- Passes the drive from a motor pinion to the gear on a pipe camera's tilting ball.
- Datum: its own axis; y along it, from one wall of the slot it runs in. The other wall is at y 4.4.
- Pivot: a fixed brass pin, 2.97 mm across, screwed into the wall at y 4.4. Its 4.2 mm head ends at y 0.1 and keeps the gear on; the wall at y 0 stops 3.9 mm short of the axis.
- Pinion: brass, 14 teeth, 12.4 mm away. Ball gear: brass, 48 teeth, 19.2 mm away. Both are module 0.4, 20°, profile shift +0.25, and lie between y 2.0 and 4.2.
- Load: 12.5 N at each mesh at worst, both ways, slow.
- It goes in sideways, before the pin.
- Dry nitrogen, hardly ever greased again.
- 200 a year.

The distances fix the teeth: 48 at module 0.4 suits both neighbours. They carry a +0.25 profile shift, so this gear takes -0.25 and the centres stay standard.

What's left to choose is how it stays in its lane and what it runs on. The teeth are 2.2 mm wide, as wide as the lane. A 5 mm collar, 1.8 mm long, fills the rest, with 0.1 mm of play at the pin's head and 0.2 mm at the wall opposite. No washers are needed, and the bore becomes 4 mm long, which steadies a gear nearly 20 mm across.

The 12.5 N turns the gear; square to the tooth's flank it is 12.5 / cos 20° = 13.3 N. The two mesh forces add up to at most 26.6 N on the pin: 26.6 / (3 x 4) = 2.2 MPa, low enough for a plain bore with 0.03 mm of play. Pin and both mating gears are brass, so I make this one of 303 stainless to keep like metals from rubbing. It is turned, reamed and hobbed.

The part in FreeCAD (millimetres):

```python
"""Tilt idler. Its axis is Z, the same way as the brief's y; z 0 is at y 2.0, where collar and teeth meet."""

import FreeCAD as App
import Part
from FreeCAD import Vector
from math import acos, cos, degrees, pi, radians, sin, tan


def polar(r, angle):
    return Vector(r * cos(radians(angle)), r * sin(radians(angle)), 0)


FINE_MODULE, FINE_BACKLASH, FINE_SHIFT, FINE_W = 0.4, 0.06, 0.25, 2.2
TILT_TEETH = 48
TILT_PIN_D = 3
IDLER_COLLAR_D = 5
IDLER_COLLAR_L = 1.8


def teeth(module, count, backlash, shift=0):
    """Involute spur teeth, 20 degrees, the first one on +X."""
    pitch, angle = module * count / 2, radians(20)
    base, tip, root = pitch * cos(angle), pitch + module * (1 + shift), pitch - module * (1.25 - shift)
    involute = lambda a: tan(a) - a
    half = lambda r: degrees((pi / 2 + 2 * shift * tan(angle) - backlash / module) / count + involute(angle) - involute(acos(min(base / r, 1))))
    foot = max(base, root)
    flank = [foot, (2 * foot + tip) / 3, tip]
    edges = []
    for a in (360 * k / count for k in range(count)):
        if foot > root:
            edges.append(Part.LineSegment(polar(root, a - half(foot)), polar(foot, a - half(foot))).toShape())
        edges.append(Part.Arc(*[polar(r, a - half(r)) for r in flank]).toShape())
        edges.append(Part.Arc(*[polar(tip, a + k * half(tip)) for k in (-1, 0, 1)]).toShape())
        edges.append(Part.Arc(*[polar(r, a + half(r)) for r in reversed(flank)]).toShape())
        if foot > root:
            edges.append(Part.LineSegment(polar(foot, a + half(foot)), polar(root, a + half(foot))).toShape())
        edges.append(Part.Arc(*[polar(root, a + t) for t in (half(foot), 180 / count, 360 / count - half(foot))]).toShape())
    return Part.Face(Part.Wire(edges))


idler = teeth(FINE_MODULE, TILT_TEETH, FINE_BACKLASH, -FINE_SHIFT).extrude(Vector(0, 0, FINE_W))
collar = Part.makeCylinder(IDLER_COLLAR_D / 2, IDLER_COLLAR_L, Vector(0, 0, -IDLER_COLLAR_L))
bore = Part.makeCylinder(TILT_PIN_D / 2, FINE_W + IDLER_COLLAR_L, Vector(0, 0, -IDLER_COLLAR_L))
idler = idler.fuse(collar).removeSplitter().cut(bore)

result = idler
Part.show(result)
```
